A servo motor's stator needs a housing that centres it between two end pieces, carries its torque and sheds its heat. Lengths are from the housing's front end.

- End pieces: seats 60 mm apart, both 60 mm square with notched corners; front spigot 53.96 mm, 5 long; rear spigot 54.96 mm, 3 long.
- Stator stack: steel, 55.10 ±0.04 mm across and 30 long, starting at 14.5 mm. Peak torque 1.91 N m, at up to 95 °C, with nothing else to stop it turning.
- Four M3 tie screws run the full length at (16, 26) mm from the axis and its quarter turns.
- M5 mounting screws with 8.5 mm heads stand at (±24.75, ±24.75) and are tightened from behind.
- It is part of the earth path between the end pieces.
- 30,000 a year.

Everything outside the bore is the same along the whole length, so this is a 6063-T6 extrusion, with the tie-screw holes in its section. It is sawn to 60 mm, bored and faced. It is left bare, for fit and earth.

The stack is held by shrinkage alone. A bore of 55 JS6 grips it by 0.05 to 0.15 mm when cold. At 95 °C aluminium has grown about 0.045 mm more than steel, so at least 0.005 mm remains. On a 2.5 mm wall that is about 0.6 MPa, or some 12 N m at a friction of 0.15, six times the peak.

The front bore is 54 mm, so a 0.5 mm step stops the stack at 14.5 mm. Each corner is relieved at 4.75 mm radius round the mounting screw, which clears its head by 0.5 mm and still leaves 2.75 mm of wall.

CAD program (CadQuery, mm):

```python
"""Frame. Its front end lies at z = 10, and +z runs to the rear."""

import math
import cadquery as cq

SQUARE = 60
FLAT, RELIEF_R, FLAT_R = 20, 4.75, 1  # half width of the frame's flats; its corners clear M5 heads
FRAME_Z0 = 10
FRAME_Z1 = 70
LEAD_IN = 0.5
CLEAR = {2.5: 2.9, 3: 3.4}  # ISO 273 clearance holes
FRONT_SPIGOT_D = 54
TIE_AT = (16, 26)
STACK_Z = 24.5
STATOR_D = 55


def at_z(z):
    return cq.Workplane("XY", origin=(0, 0, z))


def frame_blank():
    """The square with relieved corners that the frame and both end pieces share."""
    length = FRAME_Z1 - FRAME_Z0
    return (
        at_z(FRAME_Z0)
        .rect(SQUARE, 2 * FLAT)
        .extrude(length)
        .union(at_z(FRAME_Z0).rect(2 * FLAT, SQUARE).extrude(length))
        .edges("|Z")
        .edges(">X or <X or >Y or <Y")
        .fillet(FLAT_R)
        .edges("|Z")
        .edges(cq.selectors.BoxSelector((-FLAT - 1, -FLAT - 1, FRAME_Z0), (FLAT + 1, FLAT + 1, FRAME_Z1)))
        .fillet(RELIEF_R)
    )


front, rear = FRONT_SPIGOT_D / 2, STATOR_D / 2

# the stator is shrunk in against the step
bore = (
    cq.Workplane("XZ")
    .polyline([(0, FRAME_Z0), (front + LEAD_IN, FRAME_Z0), (front, FRAME_Z0 + LEAD_IN), (front, STACK_Z), (rear, STACK_Z),
               (rear, FRAME_Z1 - LEAD_IN), (rear + LEAD_IN, FRAME_Z1), (0, FRAME_Z1)])
    .close()
    .revolve(360, (0, 0), (0, 1))
)

tie_holes = (
    at_z(FRAME_Z0)
    .polarArray(math.hypot(*TIE_AT), math.degrees(math.atan2(TIE_AT[1], TIE_AT[0])), 360, 4)
    .circle(CLEAR[3] / 2)
    .extrude(FRAME_Z1 - FRAME_Z0)
)

result = frame_blank().cut(bore).cut(tie_holes)
```
